A polyurethane ring, 56 mm outside, 24 mm inside and 12 mm thick, sits on a cast post as the end stop of a robot's elbow, and this part keeps it from working off the end. The post is 24.3 mm across and as long as the ring is thick; in its end is a bore 13 mm across and 6.3 mm deep, with an M4 thread below it on the same axis. Blows of 1.5 kN, and an estimated 5 kN in a crash, press the ring sideways and make it bulge toward this part, while the elbow passes only 3 mm beyond the post's end; 300 a year, used dry indoors.

Only 3 mm are free above the post, and an M4 cap head alone is 4 mm high. So the screw has to sink into the post, and the keeper is a thin disc with a hub.

The disc is 1.5 mm thick, which leaves 1.5 mm to the passing elbow. At 36 mm across it laps the ring by nearly 6 mm all round, enough to hold it when it bulges.

The hub is 12.8 mm across and 6 mm long. It stops 0.3 mm short of the bore's floor, so the disc seats firmly on the post, and its 0.2 mm of play leaves the side load to the post. The head sits in an 8 mm recess 4.5 mm deep, 0.5 mm below the surface, on 3 mm of metal. It is turned from C45 and blackened.

The part in CadQuery (millimetres):

```python
"""J3 keeper. Its screw is sunk, so that the elbow's belly passes over it."""

import cadquery as cq

LEAD = 0.5  # lead-in chamfer of seats and spigots
M4_CLEAR, M4_SINK = 4.5, 8
KEEPER, KEEPER_HUB, KEEPER_SINK = (36, 1.5), (12.8, 6), 4.5  # it holds the ring on the post: across, thickness

hub = (
    cq.Workplane("XY")
    .circle(KEEPER_HUB[0] / 2)
    .extrude(-KEEPER_HUB[1])
    .faces("<Z")
    .edges()
    .chamfer(LEAD)
)

keeper = (
    cq.Workplane("XY")
    .circle(KEEPER[0] / 2)
    .extrude(KEEPER[1])
    .union(hub)
    .faces(">Z")
    .workplane(origin=(0, 0, KEEPER[1]))
    .cboreHole(M4_CLEAR, M4_SINK, KEEPER_SINK)
)

result = keeper
```
